This contact blade carries 160 A out of a sand-filled fuse link and into the sprung jaws of a holder. Datum: the blade's axis at the inner face of the end plate, z outward, y up.

- **Jaws:** take a 15 x 6 mm blade, lower edge first. The tip is at z = 16.6.
- **End plate:** 1.5 mm aluminium. Its slot will follow your section with 0.075 mm of play all round.
- **Two copper strips:** 11 mm wide, centred on the axis, with inner faces at x = ±6. They are spot welded to the blade from z = -0.65 inward and need 4 mm of overlap.
- **Indicator wire:** 0.15 mm, welded on top at y = 9.25.
- **Opening behind the plate:** 19 x 35 mm with 9 mm corners, its middle at y = 1.5.

The handle's force is 125 N along y, met by the jaws about 7.5 mm outside the plate. The blade must not shift in the plate, and the strips may carry none of this force. We need 400,000 a year.

Current and jaws ask for copper, silver plated so that the contact faces stay good when warm. At this number I extrude the bar forward from a 16 mm slug and upset its foot. The foot's 214 mm² is close to the slug's 201 mm², so little metal has to move.

The foot is 12 mm wide, which puts its flanks at the strips, and 18.5 mm high, which puts its top at the wire. Its 3 mm corners leave 12.5 mm of flat for an 11 mm strip. At 5 mm thick it gives the welds their overlap. It bears on the plate and cannot be pulled out.

After fitting, a split punch swells the root to fill the slot and raises two lips, 4 mm long and 0.5 mm high, against the plate's outer face. These stop the blade from being pushed in.

The top is fully round. The lower edge tapers at 35° a side to a 1.5 mm nose, which spreads the jaws as the blade enters.

The model, in CadQuery:

```python
"""Blade."""

from math import cos, radians, sin, tan
import cadquery as cq

LENGTH = 79
BLADE_H, BLADE_T = 15, 6
BODY_L = 45
PLATE_T = 1.5
SLOT_PLAY = 0.15  # until the blade is staked
GASKET_SEAT = 0.4
FOOT_H, FOOT_W, FOOT_T, FOOT_R = 18.5, 12, 5, 3
NOSE_ANGLE, NOSE_R, NOSE_BLEND = 35, 1.5, 7  # the lower edge leads into the jaws
BLADE_EDGE = 0.2
STAKE_L, STAKE_W, STAKE_H = 4, 0.8, 0.5  # chisel marks, drawn as square lips and pits
PLATE_X = BODY_L / 2 + GASKET_SEAT
BLADE_L = LENGTH / 2 - PLATE_X


def blade_section(play=0):
    """The blade's section, larger by play: round on top, tapered to a nose below."""
    tilt, half_t = radians(NOSE_ANGLE), (BLADE_T + play) / 2
    nose_r, nose_y = NOSE_R + play / 2, NOSE_R - BLADE_H / 2
    apex = nose_y - nose_r / sin(tilt)
    corner_y = apex + half_t / tan(tilt)
    blend = (NOSE_BLEND + play / 2) * tan(tilt / 2)  # from the corner to either end of its arc
    nose_x, nose_end = nose_r * cos(tilt), nose_y - nose_r * sin(tilt)
    taper_x, taper_y = half_t - blend * sin(tilt), corner_y - blend * cos(tilt)
    top = (BLADE_H + play) / 2
    return (
        cq.Workplane("XY")
        .moveTo(-nose_x, nose_end)
        .threePointArc((0, nose_y - nose_r), (nose_x, nose_end))
        .lineTo(taper_x, taper_y)
        .tangentArcPoint((half_t, corner_y + blend), relative=False)
        .lineTo(half_t, top - half_t)
        .threePointArc((0, top), (-half_t, top - half_t))
        .lineTo(-half_t, corner_y + blend)
        .tangentArcPoint((-taper_x, taper_y), relative=False)
        .close()
    )


staked = True

blade = blade_section().extrude(BLADE_L).faces(">Z").edges().fillet(BLADE_EDGE)
foot = cq.Workplane("XY").rect(FOOT_W, FOOT_H).extrude(-FOOT_T).edges("|Z").fillet(FOOT_R)
blade = blade.union(foot)

if staked:  # while a gripper draws the foot onto the plate, a split punch closes on the root, swells it into the slot and raises two lips
    root = blade_section(SLOT_PLAY).extrude(PLATE_T)
    lips = (
        cq.Workplane("XY", origin=(0, 0, PLATE_T))
        .rarray(BLADE_T + STAKE_H, 1, 2, 1)
        .rect(STAKE_H, STAKE_L)
        .extrude(STAKE_W)
    )
    pits = (
        cq.Workplane("XY", origin=(0, 0, PLATE_T + STAKE_W))
        .rarray(BLADE_T - STAKE_H, 1, 2, 1)
        .rect(STAKE_H, STAKE_L)
        .extrude(STAKE_W)
    )
    blade = blade.union(root).union(lips).cut(pits)

result = blade
```
